Between the plastic front hood and the portal post of a driverless truck, the left side wall is bare and shows the hood's fixing screws; this part covers both. Measured from the wall's lower front corner, where it meets the deck, the wall has M6 threads 30 and 135 mm back, at 35 and 595 mm up, the post starts 165 mm back, and the top cover's edge lies 612 mm up. The hood's flank stands 30 mm or more inboard of the wall's outer face, and its screw heads reach 8 mm ahead of the wall's front edge. It sees knocks from passing cages but carries no load, and 200 are made a year.

A cover with one corner to turn is a folded sheet. I take DC01, which bends cleanly and powder coats well, 3 mm thick so that a passing cage scratches it rather than dents it. It is laser cut and folded once.

The large face lies on the wall and ends 3 mm short of the post, so it comes off with the post in place. It starts 1 mm above the deck and ends 616 mm up, which hides the top cover's cut edge.

The fold stands 20 mm ahead of the wall. Its lip turns inward by 32 mm and stays at least 1 mm clear of the hood's flank. Behind it, the hood's screw heads keep about 9 mm of room.

Four 6.6 mm holes take the M6 screws. With those out, the hood's screws are free to reach.

CAD program (CadQuery, mm):

```python
"""Left panel, in its place on the truck: x across from the middle, y toward the rear of the wall, z up from the floor.
The wall's lower front corner, on its outer face, is at (-440, 370, 250)."""

import cadquery as cq

CLEAR = {3: 3.4, 4: 4.5, 5: 5.5, 6: 6.6, 8: 9, 10: 11, 12: 13.5, 16: 17.5, 20: 22}
PLATE = 25
WALL_T = 20
DECK_Z = 225
DECK_TOP = DECK_Z + PLATE
WALL_X = 420
PANEL_T = 3
PANEL_Y = 350
PANEL_TOP = 866
PANEL_LIP = 411
PANEL_SCREWS = [(y, z) for y in (400, 505) for z in (285, 845)]
POST = 50
POST_Y = 560


def side_panel():
    """The right one; it hides the hood's flange behind its lip and ends at the post."""
    face = WALL_X + WALL_T + PANEL_T
    inside = face - PANEL_T
    bend = 2 * PANEL_T  # outer radius
    end = POST_Y - POST / 2 - 3
    panel = (
        cq.Workplane("XY", origin=(0, 0, DECK_TOP + 1))
        .moveTo(PANEL_LIP, PANEL_Y)
        .lineTo(face - bend, PANEL_Y)
        .tangentArcPoint((face, PANEL_Y + bend), relative=False)
        .lineTo(face, end)
        .lineTo(inside, end)
        .lineTo(inside, PANEL_Y + bend)
        .tangentArcPoint((face - bend, PANEL_Y + PANEL_T), relative=False)
        .lineTo(PANEL_LIP, PANEL_Y + PANEL_T)
        .close()
        .extrude(PANEL_TOP - DECK_TOP - 1)
    )
    screws = (
        cq.Workplane("YZ", origin=(inside, 0, 0))
        .pushPoints(PANEL_SCREWS)
        .circle(CLEAR[6] / 2)
        .extrude(PANEL_T)
    )
    return panel.cut(screws)


result = side_panel().mirror("YZ")
```
